- Double-acting piston of a small air gripper, stroke 4.5 mm. Datum: the cap's flat face, where the piston rests when closed; z forward.
- Bore 25 mm H7; front wall at z 12.4. Air enters at the bore's edge at both ends.
- Rings: O-ring 21 x 2; split acetal guide ring 22 x 25 x 2.4, as far from the front as possible.
- Rod: 5.97 mm spigot, 2 mm long, behind a bearing face 7.37 mm across at z 5.7. An M4 button-head screw from the rear, with a 7 x 1 bonded seal, clamps it at 1.5 N m. The cap has a 9 mm recess, 1.3 mm deep, for the head.
- On the front: magnet ring 19 x 15 x 2, and a rubber bumper 13.5 x 2.5 that must touch the wall first.
- 8 bar; 195 N side load.
- 800 a year.

Wall and stroke fix the length: 12.4 - 4.5 = 7.9 mm. Into that go, from the rear, the guide ring's groove and the O-ring's, with 0.8 mm lands. The lands are 24.6 mm across, 0.2 mm off the bore, so the guide ring takes the side load and the metal stays clear.

The small rod seat decides the material. The screw pulls with about 1.5 N m / (0.2 × 4 mm) = 1.9 kN on 11.5 mm², or 163 MPa, and a well-oiled thread gives more. 7075-T6 has the margin.

A 19.1 mm pocket in the front takes magnet and bumper on one floor at 5.7 mm. The magnet lies 0.2 mm below the rim and the bumper stands 0.3 mm proud. A 16 mm boss behind and a 22 mm rim in front, each 0.3 mm high, do the stopping, so air gets in round them.

Seats and both grooves are turned in one chucking, the screw's recess in a second; then it is anodised.

The model, in FreeCAD:

```python
"""Piston."""

import FreeCAD as App
import Part
from FreeCAD import Vector

EDGE = 0.3  # broken edges and small lead-ins
BORE_D = 25  # H7, honed to Ra 0.4 after anodising
PISTON_D, LAND_W = 24.6, 0.8  # the guide ring keeps the lands clear of the bore
STOP_D, RIM_D, STOP_H = 16, 22, 0.3  # the boss lands on the cap, the rim on the wall; both let the air in round them
GUIDE_GROOVE_D, GUIDE_GROOVE_W = 22, 2.5  # at the rear, 10 to 15 from the bush that guides the rod in the front wall
RING_GROOVE_D, RING_GROOVE_W = 21.5, 2.4  # squeezes the stretched ring by 11%
POCKET_D, STEP_Z = 19.1, 5.7  # takes magnet and bumper; the step of the rod bears on its floor
SOCKET_D, SOCKET_Z, SOCKET_EDGE = 6, 3.5, 0.15  # takes the spigot of the rod
SCREW_HOLE_D = 4.3
SCREW_ROOM_D, SCREW_ROOM_L = 9, 2.2
GUIDE_GROOVE_Z = STOP_H + LAND_W
RING_GROOVE_Z = GUIDE_GROOVE_Z + GUIDE_GROOVE_W + LAND_W
PISTON_L = RING_GROOVE_Z + RING_GROOVE_W + LAND_W + STOP_H


def cylinder(diameter, length, z=0):
    """A cylinder on the z axis that stands on that height."""
    return Part.makeCylinder(diameter / 2, length, Vector(0, 0, z))


def rim(piece, diameter, z):
    """The edges round the z axis of that diameter, at that height."""
    circles = [e for e in piece.Edges if isinstance(e.Curve, Part.Circle)]
    return [e for e in circles if abs(e.Curve.Radius - diameter / 2) < 1e-3 and (e.Curve.Center - Vector(0, 0, z)).Length < 1e-3]


piston = cylinder(STOP_D, STOP_H)
piston = piston.fuse(cylinder(PISTON_D, PISTON_L - 2 * STOP_H, STOP_H))
piston = piston.fuse(cylinder(RIM_D, STOP_H, PISTON_L - STOP_H)).removeSplitter()
for diameter, width, z in ((GUIDE_GROOVE_D, GUIDE_GROOVE_W, GUIDE_GROOVE_Z), (RING_GROOVE_D, RING_GROOVE_W, RING_GROOVE_Z)):
    piston = piston.cut(cylinder(BORE_D, width, z).cut(cylinder(diameter, width, z)))
for diameter, z in ((POCKET_D, STEP_Z), (SOCKET_D, SOCKET_Z), (SCREW_HOLE_D, 0)):
    piston = piston.cut(cylinder(diameter, PISTON_L, z))
piston = piston.cut(cylinder(SCREW_ROOM_D, SCREW_ROOM_L)).removeSplitter()
piston = piston.makeChamfer(EDGE, rim(piston, PISTON_D, STOP_H) + rim(piston, PISTON_D, PISTON_L - STOP_H) + rim(piston, POCKET_D, PISTON_L))
piston = piston.makeChamfer(SOCKET_EDGE, rim(piston, SOCKET_D, STEP_Z))

result = piston
Part.show(result)
```
